This part closes the front end of a farm rover's deck. It is clamped between the welded deck frame and the base of a sensor arch. Positions are forward of the lid's straight rear edge / to each side of the centreline, in mm.

- Outline, matching frame and arch base: 0/425, 120/425, 200/345, 200/220, 280/140.
- Top flush with the neighbouring deck sheets, which are 3 thick.
- M6 screws pass through at 20/215, 182/285 and 14/412.5, on both sides.
- Ten leads of up to 5 mm rise from the tub between 75 and 125 forward, within 25 of the centreline. They then spread sideways and forward above the lid.
- The frame's window below is 386 wide there and reaches from 14 to 192 forward at full width. Behind it, a bar of the frame lies under the lid's rear edge.
- Carries no crates. Outdoors, but roofed by a hood over the middle.
- 20 a year.

The lid only has to close the frame and let the leads through, so it stays a flat piece with no bends. I take 3 mm 5052-H32 sheet: it sits flush with its neighbours and resists weather bare. Laser cutting makes outline, holes and opening in one pass without a tool.

The six screw holes are 6.6 mm, which leaves 0.3 mm each way for the position of threads in a welded frame.

The opening is 104 by 360 mm, centred 100 mm forward. It reaches from 48 to 152 mm, so every lead passes with more than 25 mm to spare fore and aft. Across, it stays 13 mm inside the frame's window on each side, so the sheet still covers the frame. Its corners have a 20 mm radius.

The leads cross the opening's edge on their way sideways and forward, and on bare cut sheet a driving rover would chafe them through. So a push-on rubber edge trim for 3 mm sheet goes all round the opening, 0.9 m of it, before the leads are laid. It grips no more than 12 mm deep, to clear the frame. With 2 mm of rubber on the edge, the leads still have 25 mm to spare fore and aft.

The part in build123d (millimetres):

```python
"""Nose lid. The origin is on the centreline, 420 behind the lid's rear edge; forward is -x, and the underside lies at z = 0."""

from build123d import *

CLEAR = {3: 3.4, 4: 4.5, 5: 5.5, 6: 6.6, 8: 9, 10: 11}  # clearance holes
TUB_X = 700
TUB_Y = 220
TUB_CORNER = 80
DECK_T = 3
DECK_X = 620
DECK_Y = 425
EDGE_W = 25
HOOD_X = -420
EDGE_Y = DECK_Y - EDGE_W / 2
HOOD_BOLTS, ARCH_BOLTS = [(-440, 215), (-602, 285)], [(-434, EDGE_Y)]
HOOD_HOLE_AT, HOOD_HOLE = (-520, 0), (104, 360)  # no wider than the tub; a push-on rubber trim, not drawn, covers its edge
CUT = Mode.SUBTRACT


def both(points):
    """The points and their mirror images on the other side."""
    return [(x, k * y) for x, y in points for k in (1, -1)]


def mirrored(half):
    """A whole outline from its +y half."""
    return [*half, *((p[0], -p[1], *p[2:]) for p in reversed(half))]


def outline(corners, plane=Plane.XY):
    """A sketch through the corners, rounded where they have a radius."""
    area = sum(a[0] * b[1] - a[1] * b[0] for a, b in zip(corners, [*corners[1:], corners[0]]))
    with BuildSketch(plane, mode=Mode.PRIVATE) as sketch:
        Polygon(*[c[:2] for c in (corners if area > 0 else corners[::-1])], align=None)
        for c in corners:
            if len(c) > 2:
                fillet(sketch.vertices().sort_by_distance((c[0], c[1], 0))[0], c[2])
    return sketch.sketch


def pierce(d, at):
    """Round holes in the sketch that is being drawn."""
    with Locations(*at):
        Circle(d / 2, mode=CUT)


TUB_END = [(TUB_X, TUB_Y - TUB_CORNER), (TUB_X - TUB_CORNER, TUB_Y)]
DECK_END = [*TUB_END, (DECK_X, DECK_Y - TUB_CORNER), (DECK_X - TUB_CORNER, DECK_Y)]
NOSE_END = [(-x, y) for x, y in DECK_END]


def flat_nose_lid():
    with BuildSketch() as flat:
        add(outline(mirrored([*NOSE_END, (HOOD_X, DECK_Y)])))
        pierce(CLEAR[6], both(HOOD_BOLTS + ARCH_BOLTS))
        with Locations(HOOD_HOLE_AT):
            RectangleRounded(*HOOD_HOLE, 20, mode=CUT)
    return flat.sketch


flat = flat_nose_lid()
thickness = DECK_T

with BuildPart() as part:
    extrude(flat, thickness, dir=(0, 0, 1))

result = part.part
```
